A floor-standing machine has a pump in its base. This panel closes the left side, and comes off for service. Measure from the middle of the plinth's top edge: y up, z inward from the panel's outer face.

- Opening: 707 mm between the corner posts, 505 mm high up to the hood.
- The plinth's inner face is at z = 8.5 mm. Behind it, at z = 15 mm, stands a 100 mm wide stop that reaches up to y = 0.
- A top rail lies at z = 1.5 mm, from y = 445 mm up. It has M8 weld nuts at x = -260, 0 and 260 mm, y = 462 mm.
- The inside carries sound foam, 684 mm wide, from y = 100 to 425 mm, and an earth tab at x = -130, y = 435 mm.
- One person removes it from outside, with no fastener near the floor.
- Dry indoor use; 60 a year.

With no fastener allowed at the floor, the foot has to hold itself. The lower edge is folded inward and down into a hook, whose tongue hangs 25 mm behind the plinth with its outer face at z = 10 mm. That leaves 1.5 mm to the plinth, and the stop behind keeps an unscrewed panel from falling out. Three 10 mm holes along the top take the M8 screws, with 2 mm to spare for the welded frame's scatter.

The panel is 1.5 mm DC01, laser-cut, folded and powder-coated; 60 a year pay for no press tool. It measures 704 x 503.5 mm, which leaves a 1.5 mm seam at the sides and top. A sheet this size would drum, so each side edge is folded in by 15 mm. These flanges stop at y = 430 mm, 15 mm below the rail. All bends have the same 1.5 mm inside radius.

CAD program (FreeCAD, mm):

```python
"""Left panel."""

import FreeCAD as App
import Part
from FreeCAD import Vector

Y = Vector(0, 1, 0)
Z = Vector(0, 0, 1)
SIDES = (-1, 1)
BODY_D = 790
BODY_TOP = 745
PLINTH_Z = 120
PLINTH_H = 120
PLINTH_TOP = PLINTH_Z + PLINTH_H
SHEET_T = 1.5
SKIN_Y = BODY_D / 2 - SHEET_T
POST_D = 40
POST_H = BODY_TOP - PLINTH_TOP
SIDE_SPAN = 2 * (SKIN_Y - POST_D)
SEAM = 1.5
PANEL_H = POST_H - SEAM
SIDE_W = SIDE_SPAN - 2 * SEAM
PANEL_FLANGE, FLANGE_SPAN, HOOK_IN, HOOK_DOWN = 15, (20, 430), 10, 25
FASTENER_Z = 702
FASTENER_Y = FASTENER_Z - PLINTH_TOP
SIDE_FASTENERS = (-260, 0, 260)
PANEL_HOLE = 10


def profile(points, plane):
    """A closed outline from (u, v) or (u, v, radius), with square corners where there is a radius."""
    places = [Vector(p[0], p[1], 0) for p in points]
    ends, arcs = [], []
    for i, (u, v, *radius) in enumerate(points):
        place = places[i]
        if not radius:
            ends.append((place, place))
            arcs.append(None)
            continue
        r = radius[0]
        back = (places[i - 1] - place).normalize()
        ahead = (places[(i + 1) % len(places)] - place).normalize()
        start, end = place + back * r, place + ahead * r
        middle = place + (back + ahead) * (r * (1 - 0.5 ** 0.5))
        ends.append((start, end))
        arcs.append(Part.Arc(start, middle, end).toShape())
    edges = []
    for i, arc in enumerate(arcs):
        edges.append(Part.LineSegment(ends[i - 1][1], ends[i][0]).toShape())
        if arc:
            edges.append(arc)
    face = Part.Face(Part.Wire(edges))
    face.Placement = plane
    return face


def folded(points, thickness, plane):
    """The section of a folded sheet, from the corners (u, v, inside radius) of one face; the metal lies to its left."""
    places = [Vector(p[0], p[1], 0) for p in points]
    lefts = [Z.cross(b - a).normalize() for a, b in zip(places, places[1:])]
    near, far = [], []
    for point, place, a, b in zip(points, places, [lefts[0], *lefts], [*lefts, lefts[-1]]):
        across = place + (a + b) * (thickness / (1 + a.dot(b)))
        radii = [point[2] + thickness, point[2]][::1 if a.cross(b).z > 0 else -1] if len(point) > 2 else []
        near.append((place.x, place.y, *radii[:1]))
        far.append((across.x, across.y, *radii[1:]))
    return profile(near + far[::-1], plane)


def block(xs, ys, zs):
    return Part.makeBox(*(abs(b - a) for a, b in (xs, ys, zs)), Vector(min(xs), min(ys), min(zs)))


width = SIDE_W
fasteners = SIDE_FASTENERS
hole = PANEL_HOLE

half, (low, high), t = width / 2, FLANGE_SPAN, SHEET_T

# u along y, v along z
side_plane = App.Placement(Vector(-half, 0, 0), App.Rotation(Vector(1, 1, 1), 120))
hook = [(-HOOK_DOWN, HOOK_IN), (0, HOOK_IN, t), (0, 0, t), (PANEL_H, 0)]
sheet = folded(hook, t, side_plane).extrude(Vector(width, 0, 0))
for side in SIDES:
    sheet = sheet.cut(block((side * (half - 3 * t), side * half), (low - 2 * t, high + 2 * t), (0, t)))

# u along x, v along z
flange_plane = App.Placement(Vector(0, high, 0), App.Rotation(Vector(1, 0, 0), 90))
flanges = [(-half, PANEL_FLANGE), (-half, 0, t), (half, 0, t), (half, PANEL_FLANGE)]
sheet = sheet.fuse(folded(flanges, t, flange_plane).extrude(Y * (low - high))).removeSplitter()

for x in fasteners:
    sheet = sheet.cut(Part.makeCylinder(hole / 2, 3 * t, Vector(x, FASTENER_Y, -t)))

result = sheet
Part.show(result)
```
